The gear motors that move a robot's fingers and thumbs have 4 mm shafts too slender to be loaded sideways at one end only, so a piece is needed that supports each shaft's outer end with up to 40 N across it. Two spacers, 5 mm across and bored for M2.5 screws, stand on the palm's wall 10 mm to one side of the shaft and 10 mm up and down from it, and end 19 mm from the motor's face; the shaft ends at 22 mm and runs in a bought bush, 4 × 5.5 × 3 mm. The hand is strung first and this piece is put on last, over a shaft whose place is already set by another bush; a robot takes four, and one robot is built a year.

The bush decides the thickness: 3 mm holds it over its whole length and ends flush with the shaft. At 40 N its pressure is 40 / (4 × 3) = 3.3 MPa, so nothing thicker is called for.

The outline is the smallest that joins three points: a 10 mm round about the bush, which leaves over 2 mm of wall for the press fit, and two 5 mm rounds that match the spacers. The side away from the spacers stays open for the cords or the thumb.

It is milled from 7075, whose strength suits walls this thin. The hole for the bush is reamed to 5.5 H7: a wrapped bush is made oversize for such a hole, and its own oversize gives the press fit. A hole only 0.02 mm smaller would close the bush's bore by about as much again, and could pinch the shaft. The screw holes are 2.9 mm for M2.5, so the plate can shift by 0.2 mm and centre itself on the shaft before the screws are tightened; dowels would force the shaft to follow the plate instead.

CAD program (CadQuery, mm):

```python
"""Shaft plate. Holds the outer bush of a finger or thumb motor's shaft.
z = 0 is the face that lies on the spacers, 19 mm from the motor's face; z points away from the motor, and x from the shaft toward the spacers' side"""

import math
import cadquery as cq

CLEAR = {1.6: 1.8, 2: 2.4, 2.5: 2.9, 3: 3.4, 4: 4.5, 5: 5.5, 6: 6.6}
SMALL_BUSH = dict(od=5.5, l=3)  # the shafts of the wrist, finger and thumb motors run in these
POSTS = [(10, -10), (10, 10)]


def band(circles):
    """The outline of a band drawn anticlockwise round circles (x, y, radius)."""
    normals = [math.atan2(d - b, c - a) - math.acos((r - s) / math.hypot(c - a, d - b))
               for (a, b, r), (c, d, s) in zip(circles, circles[1:] + circles[:1])]
    on = lambda circle, a: (circle[0] + circle[2] * math.cos(a), circle[1] + circle[2] * math.sin(a))
    outline = cq.Workplane("XY").moveTo(*on(circles[-1], normals[-1]))
    for i, circle in enumerate(circles):
        before, after = normals[i - 1], normals[i]
        turn = (after - before) % math.tau
        outline = (
            outline.lineTo(*on(circle, before))
            .threePointArc(on(circle, before + turn / 2), on(circle, after))
        )
    return outline.close()


plate = (
    band([(0, 0, 5), *((x, y, 2.5) for x, y in POSTS)])
    .extrude(SMALL_BUSH["l"])
    .faces(">Z").workplane(origin=(0, 0, 0))
    .pushPoints(POSTS)
    .hole(CLEAR[2.5])
    .pushPoints([(0, 0)])
    .cskHole(SMALL_BUSH["od"], SMALL_BUSH["od"] + 2 * 0.3, 90)  # reamed 5.5 H7; the wrapped bush's own oversize gives the press fit
)

result = plate
```
